- Job: the top of a floor stand, on which a robot arm is bolted down.
- Datum: the robot's vertical base axis, x forward.
- Robot: three M16 bolts at (200, 0), (−175, 202) and (−175, −202); its feet are 40 mm thick there.
- Its oil drain plug, 21 mm across, faces down at (−88, 30) and must be reached from below.
- Below: four 100 mm square tubes, centred 190 mm each way from the point (40, 0). Rails 80 mm wide join them on the same lines, up against this part.
- Load: 1.5 kN m of tilting in any direction, 700 N m of twist.
- Indoors, weld spatter and dust.
- 1,000 a year.

The bolt positions decide the fastening. The two rear bolts come down inside the hollow legs and the front one lands on a rail, so no nut can be reached. The plate itself has to be tapped M16.

At 20 mm thick it gives 1.25 diameters of thread. The worst pull is on a rear bolt, when the robot tips about the line through the other two: 1.5 kN m / 0.356 m = 4.2 kN, which such a thread carries easily. All three bolts also sit close to tube walls, so the plate bends little between them.

The outline is 500 mm square, centred over the legs. It stands 10 mm outside them all round, which leaves a ledge for the fillet weld. A 36 mm hole lets the drain plug and a key through.

Everything is a flat outline with holes, so I laser-cut it from S235, which welds without preheating. It is painted with the finished stand.

The model, in CadQuery:

```python
"""Pedestal top."""

import cadquery as cq

PEDESTAL_X = 40
TOP_SIDE = 500
TOP_T = 20
FRONT_BOLT = (200, 0)
REAR_BOLTS = [(-175, 202), (-175, -202)]
OIL_DRAIN = (-88, 30)

result = (
    cq.Workplane("XY")
    .center(PEDESTAL_X, 0)
    .rect(TOP_SIDE, TOP_SIDE)
    .extrude(TOP_T)
    .edges("|Z")
    .fillet(10)
    .cut(cq.Workplane("XY").pushPoints([FRONT_BOLT, *REAR_BOLTS]).circle(16 / 2).extrude(TOP_T))
    .cut(cq.Workplane("XY").pushPoints([OIL_DRAIN]).circle(36 / 2).extrude(TOP_T))
)
```
